Design the output body of a ball clutch; it carries a chain sprocket. Zero is the inner face of its bearings, plus toward the sprocket.

- Two bearings 45 x 75 x 16, at 0 to 32.
- Sprocket face at 18.5: bore 88, 38 thick, takes a 19 mm spigot, six 5/16-24 x 50.8 screws on a 103 circle.
- Five 16 mm balls, centres at -8.2 on a 98 circle, at 0, 72, 126, 234 and 270 degrees.
- Ball-retaining plate, 118 across, at -12 to -9.5, with M3 screws on an 86 circle at 36, 99, 180, 252 and 315 degrees.
- A 118.5 mm ring slides between -26.6 and -12.6; its lip seal needs a 120 bore from -24.
- A 67 mm disc turns at -8 to -3.

Loads: 425 N m through the balls, 6,400 N toward the sprocket, 3 kN chain pull at 28.5. Room: 145 diameter, from -34. 600 a year.

Torque enters at five balls, 425 / 0.049 / 5 = 1,735 N sideways on each, so the pockets need hard walls. The body is C45 hollow bar, turned, with the pockets induction-hardened and jig-ground.

Pockets are 16.05 mm wide with a 118 degree bottom. The pocket face lies at -9.5, so each ball's widest section sits 1.3 mm inside the steel. The M3 threads start 2 mm down, under the hard skin.

A 69 mm shoulder behind the 75.02 mm housing takes the thrust and clears the disc. A retaining ring groove at 32 holds the bearings from the other side.

The pilot is 87.98 mm and 19 mm long, ground in one holding with the housing so the sprocket runs true. The screws enter 12.8 mm, so the threads are 14.5 mm deep in 18 mm holes.

The skirt reaches -28, 129 mm outside and 120 inside, with a tapered mouth for the seal lip.

CAD program (build123d, mm):

```python
"""Drive flange. z = 0 is the end of the skirt, plus toward the sprocket; the brief's zero, the inner face of the bearings, is at z = 28.
The values named _Z count from the lower end of the clutch's hub, 60 mm below the skirt."""

from collections import namedtuple
from math import cos, dist, radians, sin, tan
from build123d import *

Bearing = namedtuple("Bearing", "bore outside width land lip rim")  # land: inner ring; lip, rim: its seals
SMALL = Bearing(45, 75, 16, 54.6, 52.6, 67)
Circlip = namedtuple("Circlip", "groove_d groove_w t free_r offset lug_r lug_from lug_to ramp_to eye_r eye_at")  # angles from the gap
BORE_CLIP = Circlip(78, 2.65, 2.5, 34.2, 1.3, 31.6, 13, 28, 34, 35.1, 20.5)  # DIN 472, 75
Thread = namedtuple("Thread", "d pitch drill")
UNF = Thread(7.94, 1.058, 6.9)
M3 = Thread(3, 0.5, 2.5)
BOND = 0.02
EDGE, END_EDGE, LEAD_IN, ROOT_R = 0.5, 0.8, 1.2, 0.8
FLARE = 2 * LEAD_IN * tan(radians(30))  # lead-ins for the seals, on the diameter
SPLINE_Z, SPLINE_L = 35, 45
BACKING_L = 8
BODY_D, BODY_L, MOUNT_D, MOUNT_H, PILOT_D, FLANGE_L = 129, 33, 114, 46.5, 87.98, 65.5  # pilot 88 h8
BOLT_CIRCLE, BOLTS, BOLT_TAP, BOLT_DRILL, BOLT_SINK = 103, 6, 14.5, 18, 8.8
SKIRT_BORE, SKIRT_L, SHOULDER_BORE = 120, 18.5, 69
HOUSING = SMALL.outside + BOND
BALL_D, BALL_CIRCLE, BALL_ANGLES = 16, 98, (0, 72, 126, 234, 270)
SEAT_T = 2.5
BALL_PROUD = 4.2
POCKET_D, POCKET_ANGLE, POCKET_RELIEF, POCKET_RELIEF_DEEP = BALL_D + 0.05, 118, 4, 10.5  # each ball is free to turn
POCKET_APEX = BALL_D / 2 - BALL_PROUD - SEAT_T + BALL_D / 2 / sin(radians(POCKET_ANGLE / 2))
SEAT_HOLE = 3.4
SEAT_TAP = 7
SEAT_DRILL = 9
SEAT_CIRCLE, SEAT_RELIEF = 86, 2  # the seat screws' threads start under the flange's hardened skin
SEAT_SCREW_ANGLES = [(a + b) / 2 for a, b in zip(BALL_ANGLES, (*BALL_ANGLES[1:], 360))]
FLANGE_Z = 60
BACKING_Z = SPLINE_Z + SPLINE_L
FLANGE_BEARING_Z = BACKING_Z + BACKING_L
TOP_CLIP_Z = FLANGE_BEARING_Z + 2 * SMALL.width
KEY_AT = 107
BOLT_AT = 30
FLANGE_SHOULDER_H = FLANGE_BEARING_Z - FLANGE_Z
FLANGE = ([(BODY_D, 0, EDGE), (BODY_D, BODY_L, EDGE), (MOUNT_D, BODY_L), (MOUNT_D, MOUNT_H, EDGE),
           (PILOT_D, MOUNT_H), (PILOT_D, FLANGE_L, END_EDGE)],
          [(SKIRT_BORE + FLARE, 0), (SKIRT_BORE, LEAD_IN), (SKIRT_BORE, SKIRT_L), (SHOULDER_BORE, SKIRT_L, EDGE),
           (SHOULDER_BORE, FLANGE_SHOULDER_H), (HOUSING, FLANGE_SHOULDER_H), (HOUSING, FLANGE_L, EDGE)])
Groove = namedtuple("Groove", "mouth floor z width")
FLANGE_GROOVE = Groove(HOUSING, BORE_CLIP.groove_d, TOP_CLIP_Z - FLANGE_Z, BORE_CLIP.groove_w)


def polar(r, degrees):
    return r * cos(radians(degrees)), r * sin(radians(degrees))


def chamfered(outside, bore):
    """The outside and the bore as (radius, height) points, with their chamfers cut."""
    corners = outside + bore[::-1]
    points = [(c[0] / 2, c[1]) for c in corners]
    cut = [[tuple(a + (b - a) * c[2] / dist(p, q) for a, b in zip(p, q)) for q in (points[i - 1], points[(i + 1) % len(points)])]
           if len(c) == 3 else [p] for i, (c, p) in enumerate(zip(corners, points))]
    return sum(cut[:len(outside)], []), sum(cut[len(outside):], [])[::-1]


def turned(outline, *grooves):
    outside, bore = chamfered(*outline)
    with BuildPart() as body:
        with BuildSketch(Plane.XZ):
            Polygon(*outside, *bore[::-1], align=None)
            for g in grooves:
                with Locations(((g.mouth + g.floor) / 4, g.z + g.width / 2)):
                    Rectangle(abs(g.mouth - g.floor) / 2, g.width, mode=Mode.SUBTRACT)
        revolve()
    return body.part


def circles(d):
    """The round edges of this diameter on the piece being built."""
    return edges().filter_by(GeomType.CIRCLE).filter_by(lambda e: abs(2 * e.radius - d) < 0.001)


def point_length(d, angle=140):
    return d / 2 / tan(radians(angle / 2))


def drilled(d, depth, tap=0, tap_depth=0, sink=0, angle=140):
    """The room of a blind hole under z = 0, with its drill point, thread and countersink."""
    with BuildPart() as hole:
        with BuildSketch(Plane.XZ):
            Polygon((0, 0), (0, -depth - point_length(d, angle)), (d / 2, -depth), (d / 2, 0), align=None)
            if tap:
                Rectangle(tap / 2, tap_depth, align=(Align.MIN, Align.MAX))
            if sink:
                Polygon((0, 0), (0, -sink / 2), (sink / 2, 0), align=None)
        revolve()
    return hole.part


BALL_PLACES = [polar(BALL_CIRCLE / 2, a) for a in BALL_ANGLES]
SEAT_SCREW_PLACES = [polar(SEAT_CIRCLE / 2, a) for a in SEAT_SCREW_ANGLES]
BOLT_PLACES = [polar(BOLT_CIRCLE / 2, BOLT_AT - KEY_AT + i * 360 / BOLTS) for i in range(BOLTS)]

with BuildPart() as flange:
    add(turned(FLANGE, FLANGE_GROOVE))
    fillet(circles(SKIRT_BORE).sort_by(Axis.Z)[-1], ROOT_R)
    with Locations(*[(x, y, MOUNT_H) for x, y in BOLT_PLACES]):
        add(drilled(UNF.drill, BOLT_DRILL, UNF.d, BOLT_TAP, BOLT_SINK), mode=Mode.SUBTRACT)
    with Locations(*[Location((x, y, SKIRT_L), (180, 0, 0)) for x, y in BALL_PLACES]):
        add(drilled(POCKET_D, POCKET_APEX - point_length(POCKET_D, POCKET_ANGLE), angle=POCKET_ANGLE), mode=Mode.SUBTRACT)
        add(drilled(POCKET_RELIEF, POCKET_RELIEF_DEEP), mode=Mode.SUBTRACT)
    with Locations(*[Location((x, y, SKIRT_L), (180, 0, 0)) for x, y in SEAT_SCREW_PLACES]):
        add(drilled(M3.drill, SEAT_DRILL, M3.d, SEAT_TAP), mode=Mode.SUBTRACT)
        add(drilled(SEAT_HOLE, SEAT_RELIEF), mode=Mode.SUBTRACT)

result = flange.part
```
